A drone's nose camera sits in a small housing, split on its middle plane, that tilts from level to straight down. Your part is the right half.

Measure from the tilt axis and the middle plane. The camera module is 6.5 mm square and reaches from 1.4 mm behind the axis to 3.05 mm ahead. Its lens, 7.6 mm across, continues to 5.7 mm ahead. A flat cable leaves rearward 0.6 to 1.8 mm above the axis, 4 mm wide at most.

The left half has a locating hole of 1.25 mm, 1.6 mm deep, 3.7 mm behind the axis and 1.6 mm below it. To the right stands a fixed cheek, 6.1 to 7.4 mm from the middle plane, with a 2.68 mm bearing slot. A foam washer, 2.6 × 5.4 × 1.4 mm, goes between housing and cheek, squeezed by about a third to stop rattle. On the left, a collar on the other half bears on a like cheek, so the washer can't push the housing aside. The nose opening is 10.8 mm wide. Loads are tiny. 100,000 a year.

Because the housing turns inside a close opening, it starts as a ball of 6 mm radius with a 10 mm lens barrel in front. The barrel leaves 1.15 mm of wall round the lens and 0.4 mm to the nose opening.

The ball is cut flat 5.2 mm from the middle plane. That leaves 0.9 mm to the cheek, which squeezes the 1.4 mm washer by about a third, and the flat is 6 mm across, so the whole washer bears on it. A 2.6 mm trunnion runs on through the cheek's slot.

Pocket, lens bore and cable slot all open on the middle plane. The half can therefore be moulded in ABS along the tilt axis without slides, and the module is simply laid in before the halves are glued. The pocket has 0.05 mm of play on each side. A tapered peg, 1.2 mm across and 1.3 mm long, fits the other half's hole. The halves could still turn about this one peg, but the module lies in both and stops them: with 0.05 mm of play in each half, the two lens bores line up within 0.1 mm.

CAD program (build123d, mm):

```python
"""Camera right."""

from functools import cache
from math import copysign, radians, tan
from build123d import *

DRAFT = 0.6
BALL_R = 6
BALL_HALF = 5.2
BEZEL_D = 10
TRUNNION_D = 2.6
CHEEK_X = (6.1, 7.4)
LENS_D = 7.6
SENSOR, SENSOR_Y = 6.5, (-3, 1.4)


def lean(height, draft=DRAFT):
    return abs(height) * tan(radians(draft))


def peg(x, y, z0, z1, d, draft=DRAFT):
    """A round boss or core pin, d across at z0, that narrows toward z1."""
    plane, high = Plane((x, y, z0), x_dir=(1, 0, 0), z_dir=(0, 0, copysign(1, z1 - z0))), abs(z1 - z0)
    return Solid.make_cone(d / 2, d / 2 - lean(high, draft), high, plane) if draft else Solid.make_cylinder(d / 2, high, plane)


def prism(outline, z0, z1, draft=DRAFT):
    """An outline that stands at z0 and narrows toward z1."""
    face, way = outline.faces()[0], Vector(0, 0, abs(z1 - z0))
    face = face if face.normal_at().Z > 0 else face.mirror(Plane.XY)
    solid = Solid.extrude_taper(face, way, draft) if draft else Solid.extrude(face, way)
    return Pos(0, 0, z0) * (solid if solid.center().Z * (z1 - z0) > 0 else solid.mirror(Plane.XY))


def flat(points):
    return Face(Wire.make_polygon(points))


def rib(x0, x1, y0, y1, z0, z1, draft=DRAFT):
    """A rib, pad or pocket whose sizes hold at z0."""
    return prism(flat([(x0, y0), (x1, y0), (x1, y1), (x0, y1)]), z0, z1, draft)


def box(x0, x1, y0, y1, z0, z1):
    return rib(x0, x1, y0, y1, z0, z1, 0)


def camera_half():
    """Drawn with z along the tilt axis and the lens toward -x."""
    with BuildPart() as part:
        Sphere(BALL_R, rotation=(0, 90, 0))
        add(Solid.make_cylinder(BEZEL_D / 2, BALL_R, Plane.YZ.offset(-BALL_R)))
        chamfer(part.edges().filter_by(GeomType.CIRCLE).sort_by(Axis.X)[0], 0.3)
        add(box(-8, 8, -8, 8, 0, BALL_HALF), mode=Mode.INTERSECT)
        add(peg(0, 0, BALL_HALF, CHEEK_X[1] + 0.1, TRUNNION_D, 0))
    return part.part


def camera_room():
    half = SENSOR / 2 + 0.05
    return [box(SENSOR_Y[0] - 0.05, SENSOR_Y[1] + 0.05, -half, half, 0, half), Solid.make_cylinder(LENS_D / 2 + 0.05, 3.5, Plane.YZ.offset(SENSOR_Y[0] - 3.5)),
            box(0, BALL_R + 1, 0.6, 1.8, 0, 2)]


CAMERA_PEG = (3.7, -1.6)


@cache
def make_camera_right():
    with BuildPart() as part:
        add(camera_half())
        add(camera_room(), mode=Mode.SUBTRACT)
        add(peg(*CAMERA_PEG, 0, -1.3, 1.2, 2))
        mirror(about=Plane.XY, mode=Mode.REPLACE)
    return part.part


result = make_camera_right()
```
